Fitters walk on the deck over a mining loader's engine bay, and open it every day. Design the cover for one half of one bay; turned round, it must also fit the other half. We need 240 a year.

Datum: the bay's front end on the machine's centre line, x aft, y outward. The cover rests on two cross beams whose middles are at x = 0 and 880 mm; neighbouring covers share them. The beams have M10 threads at x = 20 and 860, y = 100 and 450. The deck ends at y = 800.

A lifting eye stands up through the deck at x = 440. At that height it is 255 mm long and 40 mm thick, from y = 510 to 550.

One fitter lifts the cover alone: 35 kg at most. It carries a man with tools, 120 kg. Hot air must get out of the bay.

Weight against stiffness decides the sheet. In 6 mm S355 the bare cover weighs about 31 kg; 8 mm would make it 41 kg. It is laser-cut and stays flat, so covers stack and nothing needs bending.

The sheet keeps 2 mm from the centre line and from both bay ends, so neighbours don't bind. Four 11 mm holes match the beams.

Five slots of 20 × 250 mm let heat out, and are narrow enough to walk on. A hand hole of 120 × 35 mm near the outer edge is where the fitter lifts it. The opening for the eye, 300 × 60 mm, leaves at least 10 mm all round. It sits at mid-length, so the same cover fits the other half.

At mid-span these openings leave 453 mm of sheet. A 120 kg man there bends it with 0.25 kNm, about 92 MPa if the whole width shares the load.

An oily boot slips on smooth sheet, so the top, 0.65 m², gets a gritted non-slip deck paint. A 25 mm circle round each bolt hole stays free of grit, so the bolt heads seat flat. Even at 2 kg/m² the paint adds only 1.3 kg, so the cover weighs about 32 kg and stays under 35 kg.

The part in build123d (millimetres):

```python
"""Middle cover."""

import math
from build123d import *

CLEAR = {4: 4.5, 6: 6.6, 8: 9, 10: 11, 12: 13.5, 14: 15.5, 16: 17.5, 20: 22, 24: 26, 30: 33, 36: 39}
RAIL_Y = 510
RAIL_T = 40
COVER_T = 6
DECK_Y = 800
BAR_X = (1620, 2600, 3480, 4340)
EYE_FOOT = 170
EYES_X = (-1990, 3040)


def grid(xs, ys):
    return [(x, y) for x in xs for y in ys]


def rounding(before, corner, after, radius):
    """Start, middle and end of the arc that rounds a corner."""
    a, b = (before - corner).normalized(), (after - corner).normalized()
    half = math.radians(a.get_angle(b)) / 2
    return corner + a * (radius / math.tan(half)), corner + (a + b).normalized() * (radius / math.sin(half) - radius), corner + b * (radius / math.tan(half))


def joined(arcs, closed):
    edges = [Edge.make_three_point_arc(*arc) for arc in arcs if len(arc) == 3]
    return Wire(edges + [Edge.make_line(a[-1], b[0]) for a, b in zip(arcs, arcs[1:] + arcs[:closed]) if (a[-1] - b[0]).length > 1e-5])


def outline(*corners):
    points = [Vector(c[:2]) for c in corners]
    face = Face(joined([rounding(points[k - 1], p, points[(k + 1) % len(points)], c[2]) if c[2:] and c[2] else (p,)
        for k, (c, p) in enumerate(zip(corners, points))], True))
    return face if face.normal_at().Z > 0 else -face


def window(x0, x1, y0, y1, r=0, grow=0):
    return outline(*((x, y, r) for x, y in ((x0 - grow, y0 - grow), (x1 + grow, y0 - grow), (x1 + grow, y1 + grow), (x0 - grow, y1 + grow))))


def disc(d, at=(0, 0)):
    return Face(Wire.make_circle(d / 2, Plane((*at, 0))))


def discs(d, points):
    return [disc(d, p) for p in points]


def plate(t, shape, *openings):
    with BuildPart() as part:
        extrude(shape, t)
        if openings:
            extrude(list(openings), t, mode=Mode.SUBTRACT)
    return part.part


RAIL_OUT = RAIL_Y + RAIL_T
DECK_BOLTS_Y = (-450, -100, 100, 450)


def deck_cover(length, half, *openings):
    """One of two halves, with a hand hole; one fitter lifts it."""
    slots = [window(x - 10, x + 10, 130, 380, 8) for x in (length / 2 + 100 * k for k in range(-2, 3))]
    return plate(COVER_T, window(2, length - 2, 2, half, 15), *slots, window(length / 2 - 60, length / 2 + 60, half - 80, half - 45, 15), *openings,
        *discs(CLEAR[10], grid((20, length - 20), DECK_BOLTS_Y[2:])))


# The top gets gritted non-slip deck paint, with no grit under the bolt heads.
x = EYES_X[1] - BAR_X[1]

result = deck_cover(BAR_X[2] - BAR_X[1], DECK_Y, window(x - EYE_FOOT + 30, x + EYE_FOOT - 30, RAIL_Y, RAIL_OUT, 15, 10))
```
